- Place: between the front hood and the rear cover of a mask aligner's optics. The part joins the two so that no ultraviolet light leaks out, and carries a control box.
- Datum: the optics bed's top, the middle of the hood, and the hood's rear end.
- Bed: flat, 15 mm thick, reachable from below.
- Hood: 250 mm wide and 268 mm high outside. The part continues this outline. The hood's sides are 8 mm thick and its top 2 mm; inside, its last 9 mm are free.
- Rear cover: 2 mm sheet, open below, 246 mm wide and 266 mm high inside. It starts 36.5 mm behind the hood and is lifted off upward.
- Light: passes through level, 118 mm above the bed, about 100 mm wide.
- Control box: 0.45 kg (4.4 N), on top. Its two screws stand 15.5 and 99.5 mm left of the middle, 18 mm behind the hood's end.
- Needed: 50 a year.

Light must pass through the middle but not through the joints. That calls for an open frame with a step in its outside at each end.

I mill it from 6061 plate and anodise it black. The middle 36 mm has the hood's outline, 250 x 268 mm. Behind it a tongue 14 mm long is set in by the cover's 2 mm. The cover overlaps the tongue by 13.5 mm, so light cannot go straight out through the 0.5 mm gap. The tongue's upper corners are rounded to 3 mm and clear the bend inside the cover.

At the front a lip 8 mm long reaches into the hood. On a flat face the hood would only butt, and the play of the M4 screws in their 4.5 mm holes, 0.25 mm each for hood and part, could open a gap of 0.5 mm straight to the outside. The lip is 233 mm wide and 265.5 mm high outside, which leaves 0.5 mm of room at each side and at the top. It takes up 8 of the 9 mm that are free inside the hood.

The opening is 216 x 234 mm. That is far more than the light needs, but it takes out 216 x 234 x 58 mm x 2.7 g/cm³ = 7.9 kg.

The top bar stays 18 mm high, enough for the control box's two M4 threads. Two more M4 screws come up through the bed, and two M3 screws hold the cover on the tongue.

The model, in OpenSCAD:

```openscad
// Hood flange.

$fn = 96;

eps = 0.01;

SHEET = 2;
PITCH = [[3, 0.5], [4, 0.7]];

// The flange stands on z = 0, centred on x and, without its lip and tongue, on y. The hood's rear end is at y = -18; the lip reaches into it, and the tongue points to +y.
HOOD_FLANGE = [250, 36, 268];
HOOD_LIP = [233, 8, 265.5]; // 0.5 of room in the hood at each side and at the top
HOOD_TONGUE = 14;
HOOD_CHAMFER = 1.5;
TONGUE_RADIUS = 3;

WINDOW_WIDTH = 216;
WINDOW_Z = [16, HOOD_FLANGE.z - 18];
WINDOW_RADIUS = 12;

// Tapped holes: the points lie on the tapped face, bite is the screw's length in the thread.
HOOD_FOOT_SCREWS = [for (x = [-60, 60]) [x, 0, 0]];
HOOD_FOOT_BITE = 6;
OPTICS_COVER_SCREWS = [for (x = [-115, 115]) [x, HOOD_FLANGE.y / 2 + 5.5, HOOD_FLANGE.z - SHEET]];
OPTICS_COVER_BITE = 4;
ACCESS_BOX_SCREWS = [for (x = [-42, 42]) [x - 57.5, 0, HOOD_FLANGE.z]];
ACCESS_BOX_BITE = 6;


// An (x, z) outline extruded along y.
module prism_y(y0, y1) {
    translate([0, y1, 0])
        rotate([90, 0, 0])
            linear_extrude(y1 - y0)
                children();
}

// A box with its upright edges chamfered.
module flange() {
    x = HOOD_FLANGE.x / 2;
    y = HOOD_FLANGE.y / 2;
    c = HOOD_CHAMFER;
    linear_extrude(HOOD_FLANGE.z)
        polygon([
            [-x + c, -y], [x - c, -y], [x, -y + c], [x, y - c],
            [x - c, y], [-x + c, y], [-x, y - c], [-x, -y + c]
        ]);
}

// The outline under the optics cover, with its top corners rounded.
module under_optics_cover() {
    x = HOOD_FLANGE.x / 2 - SHEET;
    z = HOOD_FLANGE.z - SHEET;
    r = TONGUE_RADIUS;
    hull() {
        translate([-x, 0])
            square([2 * x, z - r]);
        for (side = [-1, 1])
            translate([side * (x - r), z - r])
                circle(r);
    }
}

module window() {
    translate([-WINDOW_WIDTH / 2, WINDOW_Z[0]])
        offset(r = WINDOW_RADIUS)
            translate([WINDOW_RADIUS, WINDOW_RADIUS])
                square([
                    WINDOW_WIDTH - 2 * WINDOW_RADIUS,
                    WINDOW_Z[1] - WINDOW_Z[0] - 2 * WINDOW_RADIUS
                ]);
}

// A tapped hole down from the origin: the thread runs two pitches past the tip and the drill two further.
module tap(d, bite) {
    pitch = lookup(d, PITCH);
    depth = bite + 2 * pitch;
    translate([0, 0, -depth])
        cylinder(d = d, h = depth + eps);
    translate([0, 0, -depth - 2 * pitch])
        cylinder(d = d - pitch, h = depth + 2 * pitch);
}


difference() {
    union() {
        flange();
        prism_y(-HOOD_FLANGE.y / 2 - HOOD_LIP.y, -HOOD_FLANGE.y / 2 + 1)
            translate([-HOOD_LIP.x / 2, 0])
                square([HOOD_LIP.x, HOOD_LIP.z]);
        prism_y(HOOD_FLANGE.y / 2 - 1, HOOD_FLANGE.y / 2 + HOOD_TONGUE)
            under_optics_cover();
    }

    prism_y(-HOOD_FLANGE.y / 2 - HOOD_LIP.y - eps, HOOD_FLANGE.y / 2 + HOOD_TONGUE + eps)
        window();

    for (p = HOOD_FOOT_SCREWS)
        translate(p)
            mirror([0, 0, 1])
                tap(4, HOOD_FOOT_BITE);
    for (p = OPTICS_COVER_SCREWS)
        translate(p)
            tap(3, OPTICS_COVER_BITE);
    for (p = ACCESS_BOX_SCREWS)
        translate(p)
            tap(4, ACCESS_BOX_BITE);
}
```
